- The cable's connection at the latch of an outdoor 35 kV fuse, for 100 A.
- Zero is the middle of the post head's top face, with x pointing outward. The head is 77 mm across.
- A steel lug stands on the head, its outer face at x = 3.8 mm and its top 28 mm up. A contact leaf, 1.2 mm thick, lies on it from 8 mm up. A steel hood's back wall starts at x = 9 mm, also from 8 mm up. This part is clamped between leaf and wall by one M8 bolt, 19 mm up.
- The cable comes from outside, on M8 lugs or bare under a clamp plate. The plate is 47 x 30 x 4 mm, has two M8 bolts 26 mm apart, and lies below this part, beside the head.
- Pull of the cable: 250 N outward. If that can't be held, say so, and the cable gets its own support.
- Weather: rain and frost, -40 to +40 °C.
- Yearly need: 3,000.

The current has to leave an upright joint and run outward, so one L of copper bar does it without a second joint. It is ETP copper, 30 x 4 mm, laser-cut, bent and tinned. The 4 mm fills the gap between leaf and hood. At a hole 86 mm² remain, or 1.2 A/mm² at 100 A.

The upright leg is 28 mm high, like the lug behind it. The bend has an inner radius of 4 mm and ends 8 mm up, where leaf and hood begin, so both lie on flat copper. The long leg rests on the head and reaches x = 91 mm. Its bolt holes are 14 and 40 mm from the tip, which keeps the clamp plate 2 mm clear of the head.

The full pull is not met. It acts 19 mm below the single bolt: 250 N x 19 mm = 4.8 N·m. Beside that hole the section modulus is 57 mm³, so the stress can reach 83 MPa, and soft copper bends. The cable needs its own support here.

CAD program (CadQuery, mm):

```python
"""Latch terminal."""

import cadquery as cq

M8_HOLE = 8.5
BAR_W = 30
BAR_T = 4
PAD_PITCH = 26
CLAMP_R = 3
PAD_ENDS = (11, 14)  # from the tip to the first bolt hole; this part uses the second, the other is for the fuse's hinge end
HOOD_T = 2.5
HOOD_BACK = 11.5
HOOD_BOLT_Z = 19
TERMINAL_TIP = 91
LUG_H = 28
HOOD_IN = HOOD_BACK - HOOD_T
LATCH_TERMINAL = [(HOOD_IN - BAR_T / 2, LUG_H), (HOOD_IN - BAR_T / 2, BAR_T / 2), (TERMINAL_TIP, BAR_T / 2)]
PAD_BOLTS = [(TERMINAL_TIP - x, 0) for x in (PAD_ENDS[1], PAD_ENDS[1] + PAD_PITCH)]


def bent_strip(path, width, thickness, radius):
    """A conductor, bent along its middle line, with its four corners rounded."""
    (_, top), (x, z), (tip, _) = path
    half = thickness / 2
    return (
        cq.Workplane("XZ")
        .polyline([
            (x - half, top),
            (x - half, z - half),
            (tip, z - half),
            (tip, z + half),
            (x + half, z + half),
            (x + half, top),
        ])
        .close()
        .extrude(width / 2, both=True)
        .edges("|Y").edges(cq.selectors.NearestToPointSelector((x - half, 0, z - half)))
        .fillet(radius + thickness)
        .edges("|Y").edges(cq.selectors.NearestToPointSelector((x + half, 0, z + half)))
        .fillet(radius)
        .edges("(|X and >Z) or (|Z and >X)")
        .fillet(CLAMP_R)
    )


hood_hole = cq.Workplane("YZ", origin=(0, 0, HOOD_BOLT_Z)).circle(M8_HOLE / 2).extrude(HOOD_BACK)
pad_holes = cq.Workplane("XY").pushPoints(PAD_BOLTS).circle(M8_HOLE / 2).extrude(BAR_T)

terminal = bent_strip(LATCH_TERMINAL, BAR_W, BAR_T, BAR_T).cut(hood_hole).cut(pad_holes)

result = terminal
```
